The legs of a cargo drone must come off their skids with one screw. This piece joins the leg's lower end to the skid's fitting. Datum: the tube's end face, z up the leg.
- Leg: carbon tube, 22 mm outside, 20 mm bore; a permanent joint. The tube's end stands on the fitting.
- Fitting: a round socket of 15.3 mm, 27 mm deep.
- An M3 screw crosses the socket's wall from outboard at z −12, and holds the leg when the drone lifts off.
- The leg leans 21° from upright. A hard landing puts 260 N upward on the skid, whose axis is at z −48.
- Grass, mud and rain. Need: 200 a year.

The tube's end carries the push along the leg, so the spigot has only to bend. Across the leg the landing gives 260 × sin 21° = 93 N, and 48 mm further up that is 4.5 N m. A solid 15 mm pin sees about 14 MPa.

Both ends are round and on one axis, so I turn it from 6061 and anodise it, which also parts it from the carbon. The upper end is 19.8 mm across and 35 mm long, with 0.1 mm a side for adhesive. It is bored to 15 mm from z 5 up, which saves weight and leaves a 2.4 mm wall. The pin is 26 mm long, 1 mm short of the socket's floor, so the tube and not the pin takes the landing. An M3 thread, 7 mm deep, takes the screw.

The model, in CadQuery:

```python
"""Foot spigot. Bonded into the leg's foot; z = 0 on the tube's end."""

import cadquery as cq

LEAD_IN = 0.5
BOND_GAP = 0.2
LEG_TUBE = (22, 20)
FOOT_STEM_L = 48
FOOT_SCREW_S = 36
SPIGOT_D = 15
SPIGOT_L = 26
SPIGOT_TAP = 7
FERRULE_PLUG = 35
FERRULE_BORE = 15


def along_z(points):
    """Half section of a piece turned about z, from (z, diameter)."""
    return cq.Workplane("XZ").polyline([(d / 2, z) for z, d in points]).close()


FERRULE_PLUG_D = LEG_TUBE[1] - BOND_GAP
SPIGOT_PIN = [(-SPIGOT_L, SPIGOT_D - 2 * LEAD_IN), (LEAD_IN - SPIGOT_L, SPIGOT_D), (0, SPIGOT_D), (0, FERRULE_PLUG_D)]
SPIGOT_PLUG = [(FERRULE_PLUG, FERRULE_PLUG_D - 2 * LEAD_IN), (FERRULE_PLUG - LEAD_IN, FERRULE_PLUG_D)]
SPIGOT_FLOOR, SPIGOT_SCREW_Z = 5, FOOT_SCREW_S - FOOT_STEM_L

spigot = along_z(
    [
        (-SPIGOT_L, 0),
        *SPIGOT_PIN,
        *SPIGOT_PLUG[::-1],
        (FERRULE_PLUG, FERRULE_BORE),
        (SPIGOT_FLOOR, FERRULE_BORE),
        (SPIGOT_FLOOR, 0),
    ]
).revolve(360, (0, 0, 0), (0, 1, 0))

screw_hole = (
    cq.Workplane("XZ", origin=(0, -SPIGOT_D / 2, SPIGOT_SCREW_Z))
    .circle(3 / 2)
    .extrude(-SPIGOT_TAP)
)

result = spigot.cut(screw_hole)
```
